For shipping and for the pressure test, the supply port of a coolant manifold is closed by a blank cap, 500 a year.

The port is a 2 inch ASME BPE clamp flange: 64 across, rim 2.85 thick, back sloped at 20°, bore 47.5 for the first 8 mm and narrower beyond. Between port and cap lies a gasket, 1.6 thick when clamped, with a 47.5 bore and a round bead of 1.5 radius on a 56.4 circle.

A hinged clamp grips both flanges. Its lips reach in to 56 across behind the cap's flange.

The cap must centre itself and the gasket while the fitter closes the clamp. The test is at 16 bar. It touches glycol and water, so no plain steel, copper alloy or aluminium.

Sealing comes first: the cap's flange copies the port's, 64 across with a 2.85 rim, a 20° back and the bead groove on 56.4. Behind it the body is 50.8 across, clear of the clamp's lips.

A spigot of 47.1 centres the cap and the gasket. It is 8.5 long, so it ends 6.9 inside the port, before the bore narrows. Its end is chamfered 0.8 to find the hole.

The cap is dished from outside, 11 deep, which takes out about 0.12 kg. That leaves a spigot wall of 2 and a floor of 4. At 16 bar the floor, 41.5 across and held at its edge, sees 0.75 x 1.6 x 20.75²/4² = 32 MPa.

The pressure on the bead's circle pushes the cap off with 4.0 kN, which the sloped flange passes to the clamp.

It is turned from 304 bar, bead groove included.

The model, in OpenSCAD:

```openscad
// Supply cap.

$fn = 96;

tube = 50.8;
bore = 47.5;
flange = 64;
groove = 56.4;

// flange rim, slope of its back, gasket bead
RIM = 2.85;
FLANK = 20;
BEAD_R = 1.5;

CAP_H = 6.5;
CAP_DISH = 11;
CAP_FLOOR = 4;
CAP_WALL = 2;
CAP_PLAY = 0.4;
CAP_STEP = 0.8;
CAP_STEP_H = 3;
CAP_EDGE = 0.6;
CAP_LEAD = 0.8;  // on its spigot

eps = 0.01;

// Thickness of a clamp flange at the radius r.
function flange_back(r) = RIM + (flange / 2 - r) * tan(FLANK);

r = tube / 2;
spigot = bore - CAP_PLAY;
dish = spigot - 2 * CAP_WALL;
top = CAP_DISH + CAP_FLOOR - CAP_H;

module body_profile() {
    polygon([
        [0, -CAP_H],
        [r, -CAP_H],
        [r, -flange_back(r)],
        [flange / 2, -RIM],
        [flange / 2, 0],
        [spigot / 2, 0],
        [spigot / 2, top - CAP_LEAD],
        [spigot / 2 - CAP_LEAD, top],
        [0, top]
    ]);
}

module dish_profile() {
    polygon([
        [0, -CAP_H - eps],
        [dish / 2 + CAP_EDGE, -CAP_H - eps],
        [dish / 2 + CAP_EDGE, -CAP_H],
        [dish / 2, -CAP_H + CAP_EDGE],
        [dish / 2, CAP_DISH - CAP_STEP_H - CAP_H],
        [dish / 2 - CAP_STEP, CAP_DISH - CAP_STEP_H - CAP_H],
        [dish / 2 - CAP_STEP, CAP_DISH - CAP_H],
        [0, CAP_DISH - CAP_H]
    ]);
}

module bead_profile() {
    translate([groove / 2, 0]) circle(r = BEAD_R);
}

rotate_extrude()
    difference() {
        body_profile();
        dish_profile();
        bead_profile();
    }
```
